A robot's 3 mm plastic shell has a removable 3 mm cover flush in its nose, which slopes 39° down from x = 302, z = 430. Design the piece under that seam: it backs the cover's seal and holds the front light. Coordinates are x forward and y sideways from the robot's middle, z from the ground. From x = 293 the cover's edge runs along y = ±228 to x = 348, then to (377, ±182) and straight across, with its corners rounded to 30 and 12 mm; the shell stands off 1.5 mm. The seal gets 2 mm behind the cover. Below the seam the shell's front leans back 3° through x = 382.5, z = 353.5, and meets the nose in a 30 mm round. It has a notch, 144 mm wide at z = 346 and 196 mm at z = 372. There a lens 11 mm high, 126 to 136 mm wide and 6 mm thick is centred at z = 353.5, with a light board 18 mm behind the surface, held at y = ±66 by 2.9 x 9.5 mm tapping screws. Rain, sun, -20 to 50 °C; 30 a year.

One piece follows the seam round the nose, so the seal has no joints in its backing. It is a band that reaches 11 mm to each side of the cover's edge. Outside the seam it is 5 mm thick and bonded under the shell. Inside, it steps down to a 3 mm shelf, whose face lies 5 mm below the surface: 3 mm for the cover and 2 mm for the seal.

At the front the band runs down behind the shell to z = 336, and grows into a block that stands in the shell's notch with 0.4 mm all round for adhesive. The block's face stays 2 mm behind the shell's surface. The block has a recess for the lens, whose floor lies 6 mm below the surface, a slot 120 x 7 mm for the light, and two bosses with 2.3 mm pilot holes for the board's screws.

The shape bends round corners and slopes at once, and is about 480 mm across. Milling it would waste a large block, and 30 a year don't repay a mould. It is printed in PA12 powder, standing on its end.

The part in CadQuery (millimetres):

```python
"""Nose ledge. Bonded under the nose: it carries the front light and the seal of the removable cover, which is called the hood here."""

import math
import cadquery as cq

WALL = 3  # formed ASA covers
DRAFT = 3  # on all upright walls of the formed covers
TAPPING_PILOT = 2.3
BOND = 0.4  # room round a bonded insert
AXLE_Z = 100
SKIRT_TOP = 190
SEAM = 2
SHELL_FOOT, SHELL_TOP, SHELL_X, SHELL_Y = SKIRT_TOP + SEAM, 430, 391, 323
SHELL_BLEND = 30
NOSE_X, NOSE_SLOPE = 302, 39
SHOULDER, SHOULDER_SLOPE = (0, 313, 387), 34
CORNER, CORNER_HEADING, CHEEK_HEADING, CHEEK_RISE = (300, 316, 329), 43, 62, 30
MID_Z = 280  # where heights on a drafted wall equal heights above the ground
LENS_T = 6
FRONT_LIGHT_Z, FRONT_LENS = 353.5, [(63, -5.5, 2), (68, 5.5, 2)]
FRONT_NOTCH, FRONT_NOTCH_SINK = [(72, 346, 5), (98, 372)], 2
STRIP_HOLE_X = 66
FRONT_STRIP_SINK = 18
HOOD_LINE = [(-215, 228, 20), (348, 228, 30), (377, 182, 12)]
HOOD_GAP = 1.5
LEDGE_FROM, LEDGE_OUT, LEDGE_IN, LEDGE_FLOOR, LEDGE_BACK = 293, 11, 11, 5, 8
LEDGE_FOOT, LEDGE_STEP = 336, 361


def level(z):
    return cq.Plane((0, 0, z), (1, 0, 0), (0, 0, 1))


def outline(corners, plane=level(0), grow=0):
    """A pending wire from corners (x, y) or (x, y, radius), grown all round."""
    wire = cq.Wire.makePolygon([cq.Vector(corner[0], corner[1], 0) for corner in corners], close=True)
    for x, y, radius in (corner for corner in corners if len(corner) > 2):
        point = cq.Vector(x, y, 0)
        vertex = min(wire.Vertices(), key=lambda v: (v.Center() - point).Length)
        wire = wire.fillet2D(radius, [vertex])
    if grow:
        wire = wire.offset2D(grow)[0]
    return cq.Workplane(plane).add(wire.moved(plane.location)).toPending()


def both_sides(half):
    """The corners on the +x side, followed by their mirror image."""
    return [*half, *[(-corner[0], *corner[1:]) for corner in reversed(half)]]


def polar(radius, angle):
    return radius * math.cos(math.radians(angle)), radius * math.sin(math.radians(angle))


def tan(angle):
    return math.tan(math.radians(angle))


def facet(point, heading, rise):
    """A plane that looks toward heading and rise degrees upward; its y runs uphill."""
    flat, up = polar(1, rise)
    return cq.Plane(point, (*polar(1, heading + 90), 0), (*polar(flat, heading), up))


def wall_plane(reach, foot, heading, mid=MID_Z):
    """A drafted wall that stands reach from the middle at height foot; its y is the height above the ground."""
    plane = facet((*polar(reach - (mid - foot) * tan(DRAFT), heading), mid), heading, DRAFT)
    return cq.Plane(plane.origin - plane.yDir * mid, plane.xDir, plane.zDir)


def all_round(point, heading, rise):
    """A facet of the front left quarter and its three mirror images."""
    x, y, z = point
    return [facet((sx * x, sy * y, z), sy * (heading if sx > 0 else 180 - heading), rise) for sx in (1, -1) for sy in (1, -1)]


def beyond(plane, offset=0):
    """A block that fills all the space in front of a plane."""
    return cq.Workplane(plane).workplane(offset=offset).rect(8 * SHELL_X, 8 * SHELL_X).extrude(4 * SHELL_X)


FRONT, REAR = (wall_plane(SHELL_X, SHELL_FOOT, heading) for heading in (0, 180))
NOSES = [facet((s * NOSE_X, 0, SHELL_TOP), heading, 90 - NOSE_SLOPE) for s, heading in ((1, 0), (-1, 180))]
SHOULDERS = [facet((0, s * SHOULDER[1], SHOULDER[2]), s * 90, 90 - SHOULDER_SLOPE) for s in (1, -1)]
CHEEKS = all_round(CORNER, CHEEK_HEADING, CHEEK_RISE)
SHELL_FACETS = [level(SHELL_TOP), FRONT, REAR, *NOSES, *SHOULDERS, *CHEEKS, *all_round(CORNER, CORNER_HEADING, DRAFT)]
HOOD_PLAN = [*[(x, -y, radius) for x, y, radius in HOOD_LINE], *reversed(HOOD_LINE)]

# the body behind the facets, short of them by the blend radius
core = cq.Workplane(origin=(0, 0, SHELL_TOP - AXLE_Z)).box(3 * SHELL_X, 3 * SHELL_Y, 2 * SHELL_Y)
for plane in SHELL_FACETS:
    core = core.cut(beyond(plane, -SHELL_BLEND))
core = core.solids()


def hull(depth):
    """The body at a depth under the facets, with all of its edges blended."""
    return core.union(core.shell(SHELL_BLEND - depth))


def hood_layer(outer, top, bottom, foot=LEDGE_FOOT):
    """The layer from top to bottom under the nose, out to the hood's seam."""
    return (
        outline(HOOD_PLAN, level(foot), outer)
        .extrude(AXLE_Z)
        .cut(beyond(cq.Plane((LEDGE_FROM, 0, 0), (0, 1, 0), (-1, 0, 0))))
        .intersect(hull(top))
        .cut(hull(bottom))
    )


def strip_cylinders(start, diameter, depth):
    """Two cylinders at the screws of the light strip's board, from start under the front wall."""
    return (
        cq.Workplane(FRONT)
        .workplane(offset=-start)
        .pushPoints([(-STRIP_HOLE_X, FRONT_LIGHT_Z), (STRIP_HOLE_X, FRONT_LIGHT_Z)])
        .circle(diameter / 2)
        .extrude(-depth)
    )


lens = [(x, FRONT_LIGHT_Z + y, radius) for x, y, radius in both_sides(FRONT_LENS)]
housing = (
    outline(both_sides(FRONT_NOTCH), FRONT, -BOND)
    .extrude(-LEDGE_BACK - 1)
    .intersect(hull(FRONT_NOTCH_SINK))
)
strip_window = cq.Sketch().rect(2 * STRIP_HOLE_X - 12, 7).vertices().fillet(2)

ledge = (
    hood_layer(LEDGE_OUT, WALL, LEDGE_BACK)
    .cut(outline(HOOD_PLAN, grow=-LEDGE_IN).extrude(SHELL_TOP + 1))
    .union(housing)
    .cut(hood_layer(HOOD_GAP, -1, LEDGE_FLOOR, LEDGE_STEP))
)

# two bosses for the light strip's board, with pilots for its screws
ledge = (
    ledge.union(strip_cylinders(LEDGE_BACK, 7, FRONT_STRIP_SINK - LEDGE_BACK))
    .cut(strip_cylinders(FRONT_STRIP_SINK - 9, TAPPING_PILOT, 9))
)

ledge = (
    ledge.cut(outline(lens, FRONT, BOND / 2).extrude(-LENS_T))
    .cut(cq.Workplane(FRONT).center(0, FRONT_LIGHT_Z).placeSketch(strip_window).extrude(-FRONT_STRIP_SINK))
)

result = ledge
```
